300 robots a year each carry a battery pack of six AA cells on the front of the torso, and it must stay put when the robot falls in any direction. The pack is 87.5 mm wide, 52 mm high and 15 mm thick, and weighs 180 g. It stands 2 mm ahead of the torso's front wall, pressed forward by foam, with its middle 54 mm above the hip axes. Its wires leave the lower edge between 7 and 13.5 mm to one side of the centre plane. The wall offers two M3 threads, at ±52 mm and height 64. A chest cover lies 20 mm ahead of the wall, on standoffs 4 mm across flats at (±35.5, 84) and (0, 21). The pack is changed with a screwdriver.

What has to be held is a flat box against a flat wall, so the holder is a hat over it: one piece of 1.5 mm aluminium, laser cut, with eight bends. Feet at both ends take the two M3 screws. The front face is 18.5 mm from the wall and leaves 1.5 mm to the chest cover.

The side walls give the pack 0.5 mm of play at each end. Two lips under it and two over it stop it sliding up or down. They are 18 mm wide and centred at ±23 mm. That leaves 28 mm free in the middle for the wires, and keeps the upper lips more than 1 mm from the standoffs. The side walls are only 22 mm high, since the lips and the foam do the rest. The feet are bent first, then the walls and the lips.

The model, in OpenSCAD:

```openscad
/*
Battery holder. A hat over the pack, with lips under and over it. Its y is the
height above the hip axes; its outer face lies on z = 0, and z runs toward the
torso's front wall.
*/

$fn = 96;
eps = 0.01;

SHEET = 1.5;  // frame; every inside bend radius is one thickness
M3_CLEAR = 3.6;
FRAME_SCREW_X = 52;
HOLDER_SCREW_Z = 64;

// AA cells; a weld tab and an insulator lie on each end
CELL = 14.5;
CELL_LENGTH = 50.5;
CELLS = 6;
SLEEVE = 0.25;
CELL_END = 0.5;

PACK_WIDTH = CELLS * CELL + 2 * SLEEVE;
PACK_HEIGHT = CELL_LENGTH + 2 * (CELL_END + SLEEVE);
PACK_THICKNESS = CELL + 2 * SLEEVE;
PACK_Z = 54;
PACK_GAP = 2;  // behind the chest plate; the holder's lips stop it 1.2 short of the chest's standoffs

CRADLE_WALL = 22;  // height of the holder's walls
CRADLE_PLAY = 0.5;  // its room round the pack
CRADLE_LIP = [18, 10];  // two under the pack and two over it
CRADLE_LIP_X = 23;

CRADLE_DEPTH = PACK_GAP + PACK_THICKNESS + SHEET;

half = PACK_WIDTH / 2 + CRADLE_PLAY - SHEET;
wall = CRADLE_DEPTH - 4 * SHEET;
low = PACK_Z - PACK_HEIGHT / 2 + SHEET;
high = PACK_Z + PACK_HEIGHT / 2 + CRADLE_PLAY - SHEET;
foot = half + 3 * SHEET;
flange_end = FRAME_SCREW_X + 5;


function arc(centre, r, from, to, steps = $fn / 4) =
    [for (i = [0:steps])
        let (a = from + (to - from) * i / steps)
        centre + r * [cos(a), sin(a)]];


module rounded(r) {
    offset(r = r) offset(delta = -r) children();
}


module face() {
    linear_extrude(SHEET)
        offset(r = -3) offset(delta = 3) {
            translate([0, HOLDER_SCREW_Z])
                square([2 * half, CRADLE_WALL], center = true);
            for (way = [1, -1])
                translate([way * CRADLE_LIP_X - CRADLE_LIP[0] / 2, low])
                    square([CRADLE_LIP[0], high - low]);
        }
}


// A bend and a lip, on an edge of the face at y = 0
module lip() {
    pivot = [0, 2 * SHEET];
    top = 2 * SHEET + CRADLE_LIP[1];

    intersection() {
        rotate([90, 0, 90])
            linear_extrude(CRADLE_LIP[0] + 2, center = true)
                polygon(concat(
                    [[-1, SHEET], [-1, 0]],
                    arc(pivot, 2 * SHEET, -90, 0),
                    [[2 * SHEET, top + 1], [SHEET, top + 1]],
                    arc(pivot, SHEET, 0, -90)
                ));
        rotate([90, 0, 0])
            linear_extrude(8 * SHEET, center = true)
                rounded(2)
                    translate([-CRADLE_LIP[0] / 2, -5])
                        square([CRADLE_LIP[0], top + 5]);
    }
}


// A wall and its flange, toward +x
module side() {
    inner = [half, 2 * SHEET];
    outer = [foot, 2 * SHEET + wall];

    intersection() {
        rotate([90, 0, 0])
            linear_extrude(CRADLE_WALL + 2, center = true)
                polygon(concat(
                    [[half - 1, SHEET], [half - 1, 0]],
                    arc(inner, 2 * SHEET, -90, 0),
                    arc(outer, SHEET, 180, 90),
                    [[flange_end + 1, CRADLE_DEPTH - SHEET], [flange_end + 1, CRADLE_DEPTH]],
                    arc(outer, 2 * SHEET, 90, 180),
                    arc(inner, SHEET, 0, -90)
                ));
        translate([0, 0, -eps])
            linear_extrude(CRADLE_DEPTH + 2 * eps)
                difference() {
                    rounded(2)
                        square([2 * flange_end, CRADLE_WALL], center = true);
                    translate([FRAME_SCREW_X, 0])
                        circle(d = M3_CLEAR);
                }
    }
}


module holder() {
    face();
    for (x = [CRADLE_LIP_X, -CRADLE_LIP_X]) {
        translate([x, low, 0]) rotate([0, 0, 180]) lip();
        translate([x, high, 0]) lip();
    }
    for (heading = [0, 180])
        translate([0, HOLDER_SCREW_Z, 0])
            rotate([0, 0, heading])
                side();
}


holder();
```
